- Joins a trailing floor squeegee to the robot and lets it swing.
- Datum: the upright swing axis, at the plate's underside; x right, y forward, in mm.
- Swing pin: 10 mm shoulder in a plastic bush, whose neck is 14 mm across and 7.8 high and whose flange, 40 across, lies underneath.
- The squeegee hangs at (±88, -52), on 48 mm spacers below and M6 thumb screws with 40 mm heads above.
- A 38 mm suction hose rises at (0, -46) and swings along.
- The swing must end at 12° each way. A fixed screw head, 8.5 across, stands at (30, 0) and reaches 3 mm above the datum.
- Worst load: a post 236 mm to one side pushes the squeegee back with 180 N.
- Always wet, with detergent. 2,000 a year.

The plate is flat, so it is laser cut and needs no bending. Stainless 304 needs no coating that thumb screws would wear off.

Its outline wraps the two hanging points and the swing axis. The ends are 44 mm across, which gives the 40 mm screw heads a full seat.

The stop sets the stress. A push of 180 N at 236 mm turns the plate with 42.5 N m, and the screw head 30 mm from the axis takes 1,416 N. It bears on 8.5 x 3 mm of the slot's end: 56 MPa, against a yield of about 205 MPa. The plate is 6 mm thick, so the head stays inside it.

The slot is 8.9 mm wide and its centre line runs 11.6° each way. The head's clearance adds the last 0.4°.

The bush's hole is reamed to 14 mm for a press fit. The hose has a 42 mm hole, 2 mm clear all round.

CAD program (build123d, mm):

```python
"""Hitch plate, drawn where it sits in the robot: the brief's datum lies at (0, -228, 88)."""

import math
from build123d import *

def both(*points):
    """Each point and its mirror image in x."""
    return [(s * p[0], *p[1:]) for p in points for s in (-1, 1)]


TOWERS = both((88, -280))
TOWER_TOP = 84
DISC_T = 4
HITCH_T = 6
STUB_AT, SWING_Y, SWING, STOP_R = (0, -274), -228, 12, 30
HITCH_Z = TOWER_TOP + DISC_T
CUT = Mode.SUBTRACT


def flat(z):
    return Plane.XY.offset(z)


def hull(plane, circles):
    """The outline of a belt drawn round circles (u, v, radius), given anticlockwise."""
    with BuildSketch(plane) as sketch:
        corners = []
        for (u, v, r), (p, q, s) in zip(circles, circles[1:] + circles[:1]):
            a = math.atan2(q - v, p - u) - math.acos((r - s) / math.hypot(p - u, q - v))
            corners += [(u + r * math.cos(a), v + r * math.sin(a)), (p + s * math.cos(a), q + s * math.sin(a))]
        Polygon(*corners, align=None)
        for u, v, r in circles:
            with Locations((u, v)):
                Circle(r)
    return sketch.sketch


def drill(plane, deep, *patterns):
    """Holes from (diameter, points) pairs, as one sketch that lies deep behind the plane."""
    with BuildSketch(plane.offset(-deep)) as sketch:
        for d, points in patterns:
            with Locations(*points):
                Circle(d / 2)
    return sketch.sketch


(x, y), face = TOWERS[1], flat(HITCH_Z)
with BuildPart() as hitch:
    extrude(hull(face, [(-x, y, 22), (x, y, 22), (26, SWING_Y, 17), (-26, SWING_Y, 17)]), HITCH_T)
    extrude(drill(face, 0, (6.6, TOWERS), (42, [STUB_AT]), (14, [(0, SWING_Y)])), HITCH_T, mode=CUT)
    with BuildSketch(face):  # its ends stop the swing
        with BuildLine() as path:
            CenterArc((0, SWING_Y), STOP_R, -SWING + 0.4, 2 * SWING - 0.8)
        SlotArc(path.line.edge(), 8.9)
    extrude(amount=HITCH_T, mode=CUT)

result = hitch.part
```
